On an underwater vehicle for 3,000 m, this block gives at least 90 kg of net lift at the starboard bow; ten are needed a year. From the vehicle's middle at keel level (x to port, y aft, z up, in mm), it stands on a deck at z 1,012 with M12 threads at (−130, −560), (−535, −970) and (−330, −265), between a mirrored block at x 0, a side plate at x −637.5, a sonar at y −1,144 and pod saddles at y −150, and a cover lies on it aft of y −330, from z 1,290 to 1,388. A vertical thruster on the axis (−330, −790) needs a 300 mm water passage to the top; its duct, 360 across at an outboard stay, reaches z 1,070, and its arm, 148 wide and up to z 1,293 high, reaches in to the centre line.

Lift at 302 bar calls for syntactic foam, here 400 kg/m³. About 170 L remain after the cut-outs, and 170 × 0.625 = 106 kg. At ten a year the block is routed from the centre-line face, from below and from above.

The crown is level with the cover, then falls 54 mm to the bow. Its outer edges are rounded to 65 mm, since sharp foam edges chip. The well is 304 mm across with a 12 mm rounded rim. Below z 1,112 it widens to 364, which leaves 2 mm at the duct's stay. A pocket 156 wide and up to z 1,302 clears the thruster's arm by 4 mm a side; its corners have a 34 mm radius.

Two bolt seats lie at z 1,320 in 44 mm recesses, so the heads stay below the crown. The third bolt comes down through the cover and needs only a hole. All holes are 16 mm, which forgives deck movement. Each bolt holds down about 350 N of this block's lift. The third also takes half the lift of the cover, which is foam too: 39 L × 0.625 = 24 kg, so 120 N more and about 470 N in all.

The model, in CadQuery:

```python
"""Fore starboard float."""

import math
import cadquery as cq

WIDTH = 1325
CROWN_FORE = -560
DECK_Z = 982
DECK_T = 30
DECK_TOP = DECK_Z + DECK_T
FLOAT_HALF, FLOAT_FORE, FLOAT_TOP, FLOAT_END_Z, FLOAT_ROUND, FLOAT_GAP = 635, -1115, 1388, 1334, 65, 1
BAY_HALF = 152
HATCH_HALF = 330
HATCH_Z = 1290
RIM_ROUND, RIM_D = 12, 300  # the wells' rims are rounded square to the crown, with the largest rounding cutter
WELL_D, DUCT_ROOM_D, DUCT_ROOM_Z = 304, 364, 1112
PYLON_ROOM_HALF, PYLON_ROOM_Z, PYLON_ROOM_R = 78, 1302, 34
TIE_SEAT_Z = 1320
TIE_RECESS = 44
TIE_HOLE = 16
TIES_FORE = [(130, -560), (535, -970)]
TIES_HATCH = [(330, -265)]
WELL_X = 330
WELL_FORE = -790


def float_block():
    """A section's blank, from the keel line out, with the edges of the crown rounded."""
    return (
        cq.Workplane("YZ", origin=(-FLOAT_GAP, 0, 0))
        .polyline([
            (-BAY_HALF, DECK_TOP),
            (FLOAT_FORE, DECK_TOP),
            (FLOAT_FORE, FLOAT_END_Z),
            (CROWN_FORE, FLOAT_TOP),
            (-BAY_HALF, FLOAT_TOP),
        ])
        .close()
        .extrude(FLOAT_GAP - FLOAT_HALF)
        .edges()
        .filter(lambda e: e.BoundingBox().zmin > FLOAT_END_Z - 1
                and (e.Center().x < 1 - FLOAT_HALF or e.Center().y < FLOAT_FORE + 1))
        .fillet(FLOAT_ROUND)
    )


def drilled(places, d, z0, z1):
    return cq.Workplane("XY", origin=(0, 0, z0)).pushPoints(places).circle(d / 2).extrude(z1 - z0)


def on_fore_crown(x, y):
    """A place on the face that falls toward the bow."""
    grade = (FLOAT_TOP - FLOAT_END_Z) / (CROWN_FORE - FLOAT_FORE)
    return cq.Location((x, y, FLOAT_TOP + grade * (y - CROWN_FORE)), (math.degrees(math.atan(grade)), 0, 0))


def rim(d):
    """What rounding takes off the rim of a hole in the face z = 0."""
    return (
        cq.Workplane("XZ")
        .moveTo(0, -RIM_ROUND - 1)
        .lineTo(d / 2, -RIM_ROUND - 1)
        .lineTo(d / 2, -RIM_ROUND)
        .tangentArcPoint((RIM_ROUND, RIM_ROUND))
        .lineTo(d / 2 + 1.5 * RIM_ROUND, 0)
        .lineTo(d / 2 + 1.5 * RIM_ROUND, 1)
        .lineTo(0, 1)
        .close()
        .revolve(360, (0, 0), (0, 1))
    )


well = (-WELL_X, WELL_FORE)
ties = [(-x, y) for x, y in TIES_FORE + TIES_HATCH]

hatch = (
    cq.Workplane("XY", origin=(0, 0, HATCH_Z))
    .rect(2 * WIDTH, 2 * (HATCH_HALF + FLOAT_GAP))
    .extrude(FLOAT_TOP - HATCH_Z)
)

pylon_room = (
    cq.Workplane("XY")
    .box(WELL_X, 2 * PYLON_ROOM_HALF, PYLON_ROOM_Z - DECK_Z + PYLON_ROOM_R, centered=(False, True, False))
    .edges("|X")
    .fillet(PYLON_ROOM_R)
    .translate((-WELL_X, WELL_FORE, DECK_Z - PYLON_ROOM_R))
)

result = (
    float_block()
    .cut(hatch)
    .cut(drilled([well], WELL_D, DECK_TOP, FLOAT_TOP))
    .cut(cq.Workplane(obj=rim(RIM_D).val().moved(on_fore_crown(*well))))
    .cut(drilled([well], DUCT_ROOM_D, DECK_TOP, DUCT_ROOM_Z))
    .cut(pylon_room)
    .cut(drilled(ties, TIE_HOLE, DECK_TOP, TIE_SEAT_Z))
    .cut(drilled(ties, TIE_RECESS, TIE_SEAT_Z, FLOAT_TOP))
)
```
